Heights are above the machine base; widths are about the column's centreline.
- Removable cover for the front of a cable column. It keeps hands and dust out and carries no load.
- The column's side walls are 431.6 mm apart inside. The cover lies between them, flush with their front edges, against two uprights set 1.2 mm back.
- The uprights have M6 threads at ±180.9 mm, at heights 130 and 650 mm.
- Below, a fixed apron ends at 90 mm. On each side of it a frame sill runs forward under the cover, with its top at 86 mm.
- Above, a hood's lower edge hangs in front at 634 mm. The hood's front is 430 mm ahead of the cover, its side walls run back to the column's, and it is open underneath. Frame arms cross at 680 mm, and two moving heater leads pass through the space above the cover. Their bracket on the press comes within 65 mm of the cover's face.
- The press has no guard of its own and needs a fence or light curtain.
- Wiped daily in a packing hall.
- 60 a year.

With no load to carry, a flat sheet is enough. I use 1.2 mm stainless 304, which matches the 1.2 mm setback, so the face ends flush with the walls. It is laser-cut, with no folds.

It is 430.6 mm wide, which leaves 0.5 mm at each wall: narrow enough to keep fingers out, wide enough to draw the cover forward. The lower edge starts at 91 mm, 1 mm above the apron.

The upper edge ends at 634 mm. That is level with the hood's lower edge, so no open slot shows in a level view from the front. It also stays 46 mm below the frame arms and leaves the space above to the heater leads. But the hood is open underneath, and a hand can reach up and over the edge to the moving leads. The press's fence or light curtain must keep hands from there too. Four 6.6 mm holes take M6 screws, with 0.6 mm of play to bring the edges even.

The cover must come out with the hood on, and that sets its upper edge. An edge at 665 mm would close more of the space under the frame arms, but the cover's top 31 mm would be caught between the hood's side walls, and it can drop only 5 mm before it meets the sills. Tipping it out would take 170 mm in front, where the leads' bracket leaves 65 mm. With the edge at 634 mm, the cover comes forward, drops 5 mm and slides out sideways under the hood. The upper holes lie 15 mm below the edge, at 619 mm, so I ask the uprights' designer to move the upper threads down from 650 to 619 mm.

The part in build123d (millimetres):

```python
"""Column front, lying flat: y is the height above the machine base, and z = 0 is the face against the uprights.

CAB_TOP (the top of the machine base) and COLUMN_SCREW_Z are heights above the hall's floor.
"""

from build123d import *

BOTH = (-1, 1)
CUT = Mode.SUBTRACT
SKIN = 1.21
T10 = 9.53
CLEAR = {3: 3.4, 4: 4.5, 5: 5.5, 6: 6.6, 8: 9, 10: 11, 12: 13.5, 20: 20.5}
CAB_TOP = 650
HEAD_W = 434
BEAM_W = 50.8
ARM_X = HEAD_W / 2 - SKIN - T10 - BEAM_W / 2
COLUMN_SCREW_Z, APRON_H = (780, 1269), 90  # the upper edge, 15 above the upper holes, is level with the hood's lower edge


def level(z):
    return Pos(0, 0, z)


def block(x, y, z, mode=Mode.ADD, r=0):
    """A box; each size is (from, to) or a width about 0. r rounds its upright edges."""
    (x0, x1), (y0, y1), (z0, z1) = (sorted(v) if isinstance(v, tuple) else (-v / 2, v / 2) for v in (x, y, z))
    with BuildSketch(Plane(((x0 + x1) / 2, (y0 + y1) / 2, z0))) as plan:
        RectangleRounded(x1 - x0, y1 - y0, r) if r else Rectangle(x1 - x0, y1 - y0)
    extrude(plan.sketch, z1 - z0, mode=mode)


def boss(face, d, length, spots=((0, 0),), mode=Mode.ADD):
    with BuildSketch(Plane(face)) as plan:
        with Locations(*spots):
            Circle(d / 2)
    extrude(plan.sketch, length, mode=mode)


def drill(face, d, depth, spots=((0, 0),)):
    boss(face, d, -depth, spots, CUT)


def plate(x, y, t, *holes, r=0):
    """A rectangular plate on z = 0 with through holes, each group given as (diameter, spots)."""
    with BuildPart() as part:
        block(x, y, (0, t), r=r)
        for d, spots in holes:
            drill(level(t), d, t, spots)
    return part.part


result = plate(HEAD_W - 2 * SKIN - 1, (APRON_H + 1, COLUMN_SCREW_Z[1] + 15 - CAB_TOP), SKIN, (CLEAR[6], [(s * ARM_X, z - CAB_TOP) for s in BOTH for z in COLUMN_SCREW_Z]), r=2)
```
